An inertial sensor with a built-in compass must stand clear of the steel fasteners on our robot's spine. Design its support; we build four a year.

The spine is a 25 mm wide T-slot profile with an M6 slot along the middle of its top face, which is the datum. The sensor has to sit level, at least 50 mm above it and centred over the slot. Its body is 24 mm wide and 36 mm long. Two ears take M3 screws, 44 mm apart along the spine, with nuts underneath.

The sensor weighs 18 g. Its cable leaves 5 mm above the seat and may be pulled sideways with 10 N. It measures the robot's motion, so the support must not work loose or turn on the spine. Crews move it along the spine with a hex key, and there is free space on both sides, but for the tray's plastic hooks: they lie against the spine's right side and rise 9 mm above its top face.

Height, a level seat and access to the spine screws lead to a C-shaped bracket: a foot, an upright and a top leaf. It is laser-cut from 3 mm 5052-H32 and folded twice. Aluminium does not disturb the compass. Steel screws and nuts in the ears would, only 22 mm from the sensor's middle, so those are brass, the nuts with nylon inserts against working loose.

The seat is 55 mm above the spine. The bracket is 56 mm long, which carries both sensor ears at 44 mm spacing. The upright stands to the left, so the right stays open for placing screws and nuts, above the tray's hooks. A foot flush with the spine's right side would touch these hooks, so it ends 1 mm short of that side and the stand slides past them.

Two 6.6 mm holes in the foot, 20 mm apart along the slot, stop the stand from turning. The top leaf has matching holes straight above them. With the sensor off, a hex key passes through these to the foot screws.

A 10 N pull on the cable, 60 mm up, gives 0.6 N·m at the foot. Across the screw holes, 42.8 × 3 mm of metal is left, so that is 9.3 MPa; stiffness and handling set the thickness. Both bends have a 4 mm inside radius.

The model, in build123d:

```python
"""IMU stand. y points up from the spine's top face, x to the left from the middle of the slot, and z forward along the spine from the stand's rear end."""

from collections import namedtuple
from build123d import *

Y = Vector(0, 1, 0)
Z = Vector(0, 0, 1)
BOTH = (-1, 1)
CLEAR = {3: 3.4, 4: 4.5, 5: 5.5, 6: 6.6, 8: 9}
Drilling = namedtuple("Drilling", "at along d depth tap tap_depth sink recess recess_depth", defaults=(0, 0, 0, 0, 0))
BAR = 25
HALF = BAR / 2
FOLD_R = 3
PLATE_T, PLATE_FOLD_R = 3, 4
IMU_STAND_H = 55
IMU_STAND_L = 56
IMU_EARS = 44
IMU_FOLD = [(1 - HALF, PLATE_T / 2), (18, PLATE_T / 2), (18, IMU_STAND_H - PLATE_T / 2), (-24, IMU_STAND_H - PLATE_T / 2)]  # the foot ends 1 short of the spine's side, clear of the tray's hooks
IMU_FOOT_SCREWS = (-10, 10)
IMU_HOLES = [
    *[Drilling((0, y, IMU_STAND_L / 2 + z), -Y, CLEAR[6], PLATE_T + 1) for y in (PLATE_T, IMU_STAND_H) for z in IMU_FOOT_SCREWS],
    *[Drilling((0, IMU_STAND_H, (IMU_STAND_L + k * IMU_EARS) / 2), -Y, CLEAR[3], PLATE_T + 1) for k in BOTH],
]


def half_section(outside, bore=None):
    """Half the section of a round piece, from its contours; without a bore it is solid."""
    inside = [(0, outside[0][1]), (0, outside[-1][1])] if bore is None else bore
    with BuildSketch(Plane.XZ) as section:
        Polygon(*[(d / 2, z) for d, z in outside + inside[::-1]], align=None)
    return section.sketch


def drill(holes):
    """Cuts a hole table into the piece that is being built."""
    for h in holes:
        mouth = [(h.sink, 0), (h.d, (h.sink - h.d) / 2)] if h.sink else [(h.d, 0)]
        if h.tap or h.recess:
            wide, deep = h.tap or h.recess, h.tap_depth or h.recess_depth
            mouth = [(wide, 0), (wide, deep), (h.d, deep)]
        contour = list(dict.fromkeys([(0, 0), *mouth, (h.d, h.depth), (0, h.depth + 0.3 * h.d)]))
        revolve(Plane(h.at, z_dir=h.along) * half_section(contour, []), Axis(h.at, h.along), mode=Mode.SUBTRACT)


def fold_section(line, thickness, radius=FOLD_R):
    """The section of a folded strip, from the corners of its middle line."""
    with BuildSketch() as section:
        with BuildLine():
            FilletPolyline(*line, radius=radius + thickness / 2)
        trace(line_width=thickness)
    return section.sketch


line = IMU_FOLD
thickness = PLATE_T
width = IMU_STAND_L
holes = IMU_HOLES
radius = PLATE_FOLD_R

with BuildPart() as piece:
    extrude(fold_section(line, thickness, radius), width, dir=Z)
    drill(holes)

result = piece.part
```
